Operators lift the lid of a benchtop curing unit, with up to 25 N, by a grip on its front, many times a shift and often in gloves. The lid's wall there is a vertical cylinder of 221 mm radius; taking the lid's axis as datum, two M4 screws come out through the wall 57 mm either side of the centre plane, parallel to it and level with each other, and reach about 8 mm beyond the wall. From 0.5 mm above the screws' centres the wall rounds into the lid's top with a 20 mm radius. The grip may stand out to 260 mm from the axis, must not turn on its screws, and is needed 60 times a year.

A bent rod gives a smooth grip without joints. I use 8 mm 6063, bent soft and then aged to T6, with 12 mm bends.

The legs stand on the screw lines, 114 mm apart, which leaves 106 mm inside for four gloved fingers. The bar's centre lies 243 mm from the axis, so there is 18 mm between bar and wall at the middle, and the outside reaches 247 mm.

The wall slopes away by 15 degrees where the legs meet it. Their ends are therefore coped to the 221 mm radius and, from 0.5 mm above their centres upward, to the wall's 20 mm corner, a shape that keeps the handle from turning. A cope to the cylinder alone would leave a gap of up to 0.3 mm at the top of each end, just where lifting presses, and the handle could rock on its screws. The handle fits only one way up: turned over, it leaves up to 0.6 mm open at the top of each end. Each end keeps about 10 mm of M4 thread after coping, inside the straight part of the leg.

Lifting with 25 N bends each threaded end by 12.5 N × 29.5 mm, about 8 MPa. The rod's size is set by the hand, not by strength.

CAD program (CadQuery, mm):

```python
"""Handle. Its origin lies on the lid's axis; the ends are coped to the lid's wall and, above, to its rounded corner."""

from math import sqrt
import cadquery as cq

SHELL_R, CORNER = 221, 20
CORNER_Z = 0.5  # the lid's wall rounds from here up
HANDLE_D = 8
HANDLE_X = 57
HANDLE_Y = -243
HANDLE_BEND = 12
HANDLE_ROOT_Y = -sqrt(SHELL_R**2 - HANDLE_X**2)
HANDLE_END_Y, HANDLE_TAP = HANDLE_ROOT_Y + 2, (12, 14)
HANDLE_ENDS = [(x, 0) for x in (-HANDLE_X, HANDLE_X)]


def tapped(d, core, depths):
    """The room of the blind tapped holes, from the handle's ends inward."""
    thread, drill = depths
    ends = cq.Workplane("XZ", origin=(0, HANDLE_END_Y, 0)).pushPoints(HANDLE_ENDS)
    return ends.circle(d / 2).extrude(thread).union(ends.circle(core / 2).extrude(drill))


path = (
    cq.Workplane("XY")
    .moveTo(-HANDLE_X, HANDLE_END_Y)
    .lineTo(-HANDLE_X, HANDLE_Y + HANDLE_BEND)
    .tangentArcPoint((-HANDLE_X + HANDLE_BEND, HANDLE_Y), relative=False)
    .lineTo(HANDLE_X - HANDLE_BEND, HANDLE_Y)
    .tangentArcPoint((HANDLE_X, HANDLE_Y + HANDLE_BEND), relative=False)
    .lineTo(HANDLE_X, HANDLE_END_Y)
)

result = (
    cq.Workplane("XZ", origin=(-HANDLE_X, HANDLE_END_Y, 0))
    .circle(HANDLE_D / 2)
    .sweep(path)
    .cut(tapped(4, 3.3, HANDLE_TAP))
    .cut(cq.Workplane("XY", origin=(0, 0, CORNER_Z + CORNER)).circle(SHELL_R).extrude(-2 * CORNER).edges(">Z").fillet(CORNER))
)
```
